This piece ties a bed actuator to the bed and takes its whole thrust: 2,500 N at worst. We need 20,000 a year, for dry rooms.

Measure forward from the pin's axis; across the rod, use (y, z), with the pin along z.
- Bed: 10 mm pin, 7 mm lug with a 12.5 mm end radius.
- Gear housing: face at 37, with a 47 mm register bore 3.5 deep and M4 threads at (-22, ±21) and (35, ±21).
- Brake washer: 35.2 mm across, from 22 to 23.5, with two notches for 3 mm pegs at y = ±12. It must not turn under 3.9 N m.
- Brake cup: 36 mm across, turning, from 23.5 forward; a 39.2 mm spring surrounds it from 28.4.
- Spindle: its end is at 20.8, with an 18.5 mm nut from 22 to 27.
- Plastic cover: from 15 to 37, 2.2 mm wall, 27.8 mm inside radius, with bulges of 5.3 mm inside radius round the four M4 threads, window 24.3 x 23.3, M3 screws from behind at (26, ±15.6).

One piece has to be clevis, brake housing and flange, so I die-cast it in A380 and machine only what runs, locates or takes a thread. It is painted.

The slot is 8 mm wide and reaches 15 mm forward of the pin, 2.5 mm clear of the lug's end. Each prong is 7.2 mm thick at the pin: 2,500 / (2 x 7.2 x 10) = 17 MPa. Both prongs are reamed together to 10.1 mm. Between the slot and the recess for the spindle's end, 4.8 mm of metal remain.

The cup runs in a bored 36.1 mm journal; in front of it the room widens to 40.2 mm for the spring. Two cast pegs, 1.2 mm high, stay below the washer's face. Each takes 3,900 / (2 x 12) = 163 N, or 23 MPa in shear.

A 46.94 mm register centres the fork in the housing, and a 6 mm flange takes the four M4 screws. Two bosses with M3 threads hold the cover.

The part in build123d (millimetres):

```python
"""Rear fork. Z runs forward from the fork's tip, with the pin's axis at Z = 12; X and Y are the brief's y and z."""

import math
from functools import cache
from build123d import *

REAR_PIN_X = 12
PIN_D, FORK_SLOT = 10.1, 8  # for 10 mm clevis pins to ISO 2341
DRAFT, FINE_DRAFT = 1.0, 0.6
FINE_SLOPE = math.tan(math.radians(FINE_DRAFT))
COVER_X = 27
HOUSING_X = 49
END_PLAY = 0.2
BRAKE_D = 36
BRAKE_PLAY = 0.1
CUP_X = 35.5
BRAKE_WASHER_T = 1.5
PEG_D = 3
PEG_R = 12
SPINDLE_X = 32.8
HEAD_SCREWS = [(-22, 21), (-22, -21), (35, 21), (35, -21)]  # across and up from the spindle
REGISTER_D = 47
REGISTER_L = 3.5
MACHINING_STOCK = 0.5
COVER_R, COVER_LUG_R, COVER_WALL, COVER_PLAY, SCREW_CLEAR = 30, 7.5, 2.2, 0.3, 4.5
COVER_SCREWS, COVER_TAP, COVER_DRILL = [(26, 15.6), (26, -15.6)], 7, 8.5
FORK_W, FORK_H, FORK_CORNER = 24, 23, 3
FORK_FLANGE, FORK_CUP_R, FORK_ROOM_R, FORK_JOURNAL_X, REGISTER_PLAY = 6, 23.4, 20.1, 40, 0.06
SLOT_DEPTH = 15  # forward of the pin, for a lug with an end radius of 12.5
MIN = (Align.CENTER, Align.CENTER, Align.MIN)


def half_section(*points, plane=Plane.XZ):
    """A face to revolve, from corners (r, z) or (r, z, corner radius)."""
    with BuildSketch() as section:
        Polygon(*[p[:2] for p in points], align=None)
        for r, z, corner in (p for p in points if len(p) == 3):
            fillet(section.vertices().sort_by_distance((r, z, 0))[0], corner)
    return plane * section.sketch


def sharp_corners(sketch):
    """The vertices at which an outline turns."""
    edges = sketch.edges()
    ways = lambda v: [e.tangent_at(k) for e in edges for k in (0, 1) if (e.position_at(k) - Vector(v)).length < 1e-4]
    return [v for v in sketch.vertices() if len(w := ways(v)) == 2 and w[0].cross(w[1]).length > 0.05]


def lugged(radius, lug_r, arm, blend):
    """A circle with a lug on an arm at each of the four screws of the head."""
    with BuildSketch() as outline:
        Circle(radius)
        for y, z in HEAD_SCREWS:
            with Locations((y, z)):
                Circle(lug_r)
            Rectangle(math.hypot(y, z), arm, align=(Align.MIN, Align.CENTER), rotation=math.degrees(math.atan2(z, y)))
        fillet(sharp_corners(outline), blend)
    return outline.sketch


def cover_room(play=0.0):
    """The inside of the rear cover, or with play the fork's flange."""
    lug = COVER_LUG_R - COVER_WALL - play
    return lugged(COVER_R - COVER_WALL - play, lug, 2 * lug, 2 + play)


def drafted(sketch, top, depth, angle):
    """Each face of a sketch, extruded down from a height and drafted: narrower at the bottom, or wider with a negative angle."""
    prisms, neutral = [], Plane.XY.offset(top)
    for face in sketch.faces():
        with BuildPart() as prism:
            extrude(neutral * face, amount=depth, dir=(0, 0, -1))
            draft(prism.faces().filter_by(Plane.XY, reverse=True), neutral, -angle)
        prisms.append(prism.part)
    return prisms


def tapped_hole(size, pitch, thread, depth):
    """A blind tapped hole down from z = 0, with its drill's point."""
    core = (size - pitch) / 2
    with BuildPart() as hole:
        revolve(half_section((0, 0), (size / 2, 0), (size / 2, -thread), (core, -thread), (core, -depth), (0, -depth - 0.36 * core)))
    return hole.part


def slot_cutter(root, tip):
    """A fork's slot between two heights, opening toward the tip."""
    half = FORK_SLOT / 2 + abs(tip - root) * FINE_SLOPE
    with BuildPart() as slot:
        extrude(half_section((-FORK_SLOT / 2, root, 1.5), (FORK_SLOT / 2, root, 1.5), (half, tip), (-half, tip), plane=Plane.YZ), amount=20, both=True)
    return slot.part


@cache
def rear_fork_casting():
    neck, flange, spigot = COVER_X + COVER_WALL, HOUSING_X - FORK_FLANGE, HOUSING_X + REGISTER_L - END_PLAY
    seat, journal, register = CUP_X - BRAKE_WASHER_T, (BRAKE_D + BRAKE_PLAY - MACHINING_STOCK) / 2, (REGISTER_D + MACHINING_STOCK) / 2
    with BuildPart() as fork:
        with BuildSketch(Plane.XY.offset(neck)):
            RectangleRounded(FORK_W, FORK_H, FORK_CORNER)
        extrude(amount=-neck, taper=FINE_DRAFT)
        with BuildSketch(Plane.XZ):
            with Locations((0, REAR_PIN_X)):
                Circle(REAR_PIN_X)
                Rectangle(2 * REAR_PIN_X + 2, neck, align=(Align.CENTER, Align.MIN))
        extrude(amount=FORK_H, both=True, mode=Mode.INTERSECT)
        add(slot_cutter(REAR_PIN_X + SLOT_DEPTH, -1), mode=Mode.SUBTRACT)
        # Flange that four screws draw on the housing, metal on metal, and the bosses of the cover's screws
        add(drafted(cover_room(COVER_PLAY), HOUSING_X, FORK_FLANGE, 2 * DRAFT))
        with Locations((0, COVER_WALL + COVER_PLAY - COVER_R, HOUSING_X)):  # the land on which the gate is cut off
            Box(6, 3, 2.5, align=(Align.CENTER, Align.MIN, Align.MAX))
        with Locations(*[(y, z, flange) for y, z in HEAD_SCREWS]):
            Cone(SCREW_CLEAR / 2, SCREW_CLEAR / 2 + 0.2, FORK_FLANGE, align=MIN, mode=Mode.SUBTRACT)
        with BuildSketch(Plane.XY.offset(neck)):
            for y, z in COVER_SCREWS:
                with Locations((y, z)):
                    Circle(3.1)
                Rectangle(math.hypot(y, z), 2.4, align=(Align.MIN, Align.CENTER), rotation=math.degrees(math.atan2(z, y)))
            Circle(BRAKE_D / 2, mode=Mode.SUBTRACT)
        extrude(amount=flange - neck, taper=-1.5 * DRAFT)
        # Cup round the brake, which takes the thrust, and two pegs that hold the brake washer
        revolve(half_section((0, neck), (FORK_CUP_R - 2.4, neck, 3), (FORK_CUP_R, flange), (FORK_CUP_R, HOUSING_X), (register, HOUSING_X), (register - 0.05, spigot - 0.8), (register - 0.8, spigot), (0, spigot)))
        revolve(half_section((0, SPINDLE_X - 1), (PEG_R - 2.2, SPINDLE_X - 1, 1), (PEG_R - 2, seat), (journal - 0.15, seat), (journal, FORK_JOURNAL_X - 0.7), (journal + 0.8, FORK_JOURNAL_X),
                             (FORK_ROOM_R, FORK_JOURNAL_X), (FORK_ROOM_R + 0.4, spigot), (0, spigot)), mode=Mode.SUBTRACT)
        with Locations((0, 0, seat)), PolarLocations(PEG_R, 2):
            Cone(PEG_D / 2, PEG_D / 2 - 0.1, BRAKE_WASHER_T - 0.3, align=MIN)
    return fork.part


with BuildPart() as fork:
    add(rear_fork_casting())
    with BuildSketch(Plane.XY.offset(HOUSING_X)):
        Circle(REGISTER_D)
        Circle((REGISTER_D - REGISTER_PLAY) / 2, mode=Mode.SUBTRACT)
    extrude(amount=REGISTER_L, mode=Mode.SUBTRACT)
    with Locations((0, 0, CUP_X - END_PLAY)):
        Cylinder((BRAKE_D + BRAKE_PLAY) / 2, FORK_JOURNAL_X - CUP_X + 1, align=MIN, mode=Mode.SUBTRACT)
    with Locations((0, 0, REAR_PIN_X)):
        Cylinder(PIN_D / 2, 2 * FORK_H, rotation=(90, 0, 0), mode=Mode.SUBTRACT)
    with Locations(*[Plane(origin=(y, z, COVER_X + COVER_WALL), z_dir=(0, 0, -1)) for y, z in COVER_SCREWS]):
        add(tapped_hole(3, 0.5, COVER_TAP, COVER_DRILL), mode=Mode.SUBTRACT)

result = fork.part
```
